Two drive wheels and a pinion of a small toy car have to turn as one on this axle, 50,000 of which are needed a year. Measured along it from the middle of the housing, the pinion's 1.95 mm bore runs from 4.4 to 7.65, the wheels' 1.95 mm bores from 10.5 to 15.2 on both sides, and the housing's plain bearings lie at about 7.8 to 10.2 on the pinion's side (3.2 mm bore) and 8.1 to 9.7 on the other (2.2 mm). Over the middle, another gear's foot ends only 1.15 mm above the axle's centre line; the axle goes in from the pinion's side, carries 0.3 N and passes up to 13 N·mm if the wheels are held.

The gear's foot allows a radius of less than 1.15 mm at the middle, so the axle is a 2 mm rod there, with 0.15 mm to spare. At 13 N·mm the shear is only 8 MPa.

The pressed pieces still need something to stop against. A 3 mm collar from 7.65 to 10.5 does this for two of them: the pinion meets its inner face and the near wheel its outer one. It is also the journal in the 3.2 mm bearing. Being 2.85 mm long in a wall of about 2.4, it gives the axle its end play.

The collar slides into its own bearing as the axle is pushed in, and the plain end goes on through the pinion to the far wall. The far wheel has no shoulder, so the axle ends flush with the hubs at ±15.2, and a flat press tool stops on it.

C10C wire is cold headed to gather the collar, which wastes no steel, then knurled under the three bores and nickel plated. The knurl stands out to 2.15 mm, so that it grips in the 1.95 mm bores and the far wheel's still passes through the 2.2 mm bearing.

CAD program (CadQuery, mm):

```python
"""Drive axle. Knurled under the pinion and both wheels. Its collar runs in the housing's wall, with the pinion and one wheel pressed up to it."""

import cadquery as cq

ROD_D = 2.0
ROD_LEAD_IN = 0.3
JOURNAL_D = 3
PINION_HUB_TO = 7.65
DRIVE_TRACK = 26.4
DRIVE_HUB_IN = 2.7
DRIVE_HUB_OUT = 2
AXLE_END = DRIVE_TRACK / 2 + DRIVE_HUB_OUT  # flush with the hubs, so that a flat ram stops on it
AXLE_COLLAR = (PINION_HUB_TO, DRIVE_TRACK / 2 - DRIVE_HUB_IN)  # between the pinion and the wheel on its side

start = -AXLE_END
end = AXLE_END
journal = AXLE_COLLAR

result = (
    cq.Workplane("XY", origin=(0, 0, start))
    .circle(ROD_D / 2)
    .extrude(end - start)
    .faces("<Z or >Z")
    .edges()
    .chamfer(ROD_LEAD_IN)
    .union(
        cq.Workplane("XY", origin=(0, 0, journal[0]))
        .circle(JOURNAL_D / 2)
        .extrude(journal[1] - journal[0])
    )
)
```
